A motor's encoder has its own small spindle, which turns a glass code disc. Z runs to the rear from the first bearing's front face; sizes in mm.

1. Two ball bearings, 8 by 16 by 5, at Z 0 and Z 7, with a loose spacer between their inner rings.
2. Behind them, a disc hub with an 8.02 bore, from Z 12 to a floor at Z 16.3. One M3 screw through that floor clamps hub, rings and spacer together.
3. In front, a coupling ring, 16 outside and 10 inside, with its rear face at Z −3.6. Its slot, 4.92 wide, springs open for a tongue 5 wide and 3 high. Leave 0.4 of end float.
4. The bearings' housing starts at Z −0.5 and stands still.
5. 2,000 rpm, no backlash, and the disc must run true.

Make 20,000 a year.

Everything round lies on one axis, so the spindle is turned and tapped on the bar in 303 stainless, which machines freely. The tongue is milled and the journal ground.

The journal is 8.005 mm, a light press in the bearings and a close slip in the hub, so the disc runs true. It ends at Z 16, 0.3 mm short of the hub's floor. The screw therefore clamps the hub onto the bearing rings and not onto the spindle's end. Its thread is 7 mm deep.

At Z 0 a land of 10.4 mm backs the first inner ring only. The land is 1.5 mm long, so the 15 mm head in front of it stays 1 mm clear of the fixed housing.

The head carries the tongue, 5 mm wide and 3 mm high, which reaches across both sides of the coupling ring. Its 0.7 mm chamfers open the springy slot. The tip lies at Z −6.2, which leaves the 0.4 mm of float.

The model, in OpenSCAD:

```openscad
// Encoder spindle. Z points to the rear; the first bearing's front face, the brief's Z 0, lies at Z 11 here.

$fn = 96;
eps = 0.01;

PITCH = 0.5;  // M3
FRAME_AT = 16;
FRAME_L = 85;
BEARING_688 = [8, 16, 5];
COUPLING_AT = 105.4;
COUPLING_D = 16;
COUPLING_L = 8;
TONGUE_W = 5;
TONGUE_H = 3;
TONGUE_LEAD_IN = 0.7;
COUPLING_FLOAT = 0.4;
REAR_AT = FRAME_AT + FRAME_L;
REAR_T = 5;
ENCODER_AT = REAR_AT + REAR_T;
SPINDLE_BEARING_AT = 11;
INNER_LAND_D = 10.4;
SPINDLE_END = 27;

SPINDLE_AT = COUPLING_AT + COUPLING_L + COUPLING_FLOAT - TONGUE_H - ENCODER_AT;
SPINDLE_D = BEARING_688[0] + 0.005;
SPINDLE_THREAD = 7;
SPINDLE = [
    [SPINDLE_D / 2 - 0.3, SPINDLE_END],
    [SPINDLE_D / 2, SPINDLE_END - 0.3],
    [SPINDLE_D / 2, SPINDLE_BEARING_AT],
    [INNER_LAND_D / 2, SPINDLE_BEARING_AT],
    [INNER_LAND_D / 2, SPINDLE_BEARING_AT - 1.5],
    [COUPLING_D / 2 - 0.5, SPINDLE_BEARING_AT - 1.5],
    [COUPLING_D / 2 - 0.5, SPINDLE_AT]
];

// A blind thread, plain at the major diameter, with the tap drill's run-on and point below.
module tapped(size, length) {
    core = size - PITCH;
    depth = length + 2 * PITCH;
    rotate_extrude()
        polygon([
            [0, eps], [size / 2, eps], [size / 2, -length], [core / 2, -length],
            [core / 2, -depth], [0, -depth - core / 2 * tan(20)]
        ]);
}

// What is milled from each side of the shaft's front end to leave a chamfered tongue along X.
module tongue_flats() {
    side = TONGUE_W / 2;
    for (turn = [0, 180])
        rotate([0, 0, turn])
            rotate([90, 0, 90])
                linear_extrude(2 * COUPLING_D, center = true)
                    polygon([
                        [side - TONGUE_LEAD_IN - 1, -1], [side, TONGUE_LEAD_IN], [side, TONGUE_H],
                        [COUPLING_D, TONGUE_H], [COUPLING_D, -1]
                    ]);
}

module spindle() {
    difference() {
        rotate_extrude()
            polygon(concat([[0, SPINDLE_END]], SPINDLE, [[0, SPINDLE_AT]]));
        translate([0, 0, SPINDLE_AT]) tongue_flats();
        translate([0, 0, SPINDLE_END]) tapped(3, SPINDLE_THREAD);
    }
}

spindle();
```
